A handwheel at the front of a drilling head moves the head along its arm through a pinion at the back, and this shaft joins the two through the middle of the hollow feed shaft. In mm forward from the pinion's rear face, the pinion, of 10 bore, reaches to 29.5 and has a 4 mm cross hole at 25; the feed shaft lies from 29.8 to 213.5, with a bore of 12.5 and, in its last 15, a bronze bush of 12 bore; the handwheel's hub, also of 10 bore and cut for a 3 mm key, sits from 213.8 to 237.8. The pinion runs in its own bearing, the hand brings an estimated 4.6 N m, and 200 shafts are made a year.

The feed shaft's bore limits this shaft to 12 mm, and that is plenty: over the 184 mm between pinion and handwheel, 4.6 N m twists it by only 0.3 degrees.

I turn it from bright C45 bar and grind the middle to 11.95 mm, as it runs in the bronze bush. Both ends step down to 10 mm. The steps lie at 29.5 and 213.8 mm, so pinion and handwheel stop against them and stand 0.3 mm clear of the feed shaft at each end. The shaft thus needs no collar or ring to hold it endways.

At the rear a 4 mm hole takes a cross pin. At 4.6 N m the pin carries 460 N on each side, or 37 MPa in shear.

The handwheel cannot pass through the feed shaft and goes on last, so the front end has a 3 mm keyway, 16 mm long, and an M8 thread. The thread starts 1 mm inside the wheel's hub, so that a nut and washer clamp the wheel and not the shaft.

The part in CadQuery (millimetres):

```python
"""Traverse shaft. Origin at its rear end, z toward the operator."""

import cadquery as cq

PLAY = 0.05  # running fits, off the shaft
COARSE = {3: 0.5, 4: 0.7, 5: 0.8, 6: 1, 8: 1.25, 10: 1.5, 12: 1.75}
RELIEF = {1.25: (2.5, 0.9), 1.5: (3, 1.1), 1.75: (3.5, 1.2)}  # width and depth of a thread's relief, by its pitch
HEAD_FRONT = -60
CUP_H = 23
HUB_L = 71
HUB_Y = HEAD_FRONT - CUP_H - 0.5
TRAVERSE_SHAFT_D = 12
GEAR_Y = 59
PINION_BORE = 10
PINION_L = 29.5
PINION_PIN_D = 4
PINION_PIN_Z = 25
HANDWHEEL_HUB_L = 24
HANDWHEEL_BORE = 10
HANDWHEEL_Y = HUB_Y - HUB_L - 0.3
HANDWHEEL_SEAT, HANDWHEEL_KEY = GEAR_Y - HANDWHEEL_Y, (16, 3, 1.8)  # along the shaft; length, width and depth of the keyway
HANDWHEEL_THREAD = (HANDWHEEL_SEAT + HANDWHEEL_HUB_L - 1, HANDWHEEL_SEAT + HANDWHEEL_HUB_L + 13)


def stud_end(d, shoulder, tip, pitch=None):
    """A threaded end as (radius, z), from its shoulder through the relief and over the chamfer to the axis."""
    (width, depth), way, r = RELIEF[pitch or COARSE[d]], 1 if tip > shoulder else -1, d / 2
    return [(r - depth, shoulder), (r - depth, shoulder + way * width), (r, shoulder + way * width), (r, tip - way * depth), (r - depth, tip), (0, tip)]


r, end_r, seat_r = (TRAVERSE_SHAFT_D - PLAY) / 2, (PINION_BORE - 0.02) / 2, (HANDWHEEL_BORE - 0.02) / 2
length, width, depth = HANDWHEEL_KEY

shaft = (
    cq.Workplane("XZ")
    .polyline([(0, 0), (end_r - 0.5, 0), (end_r, 0.5), (end_r, PINION_L), (r, PINION_L), (r, HANDWHEEL_SEAT),
               (seat_r, HANDWHEEL_SEAT), (seat_r, HANDWHEEL_THREAD[0]), *stud_end(8, *HANDWHEEL_THREAD)])
    .close()
    .revolve(360, (0, 0), (0, 1))
)

pin_hole = (
    cq.Workplane("YZ", origin=(0, 0, PINION_PIN_Z))
    .circle(PINION_PIN_D / 2)
    .extrude(r + 1, both=True)
)

keyway = (
    cq.Workplane("YZ", origin=(HANDWHEEL_BORE / 2 - depth, 0, HANDWHEEL_SEAT + HANDWHEEL_HUB_L / 2))
    .slot2D(length, width, 90)
    .extrude(depth)
)

result = shaft.cut(pin_hole).cut(keyway)
```
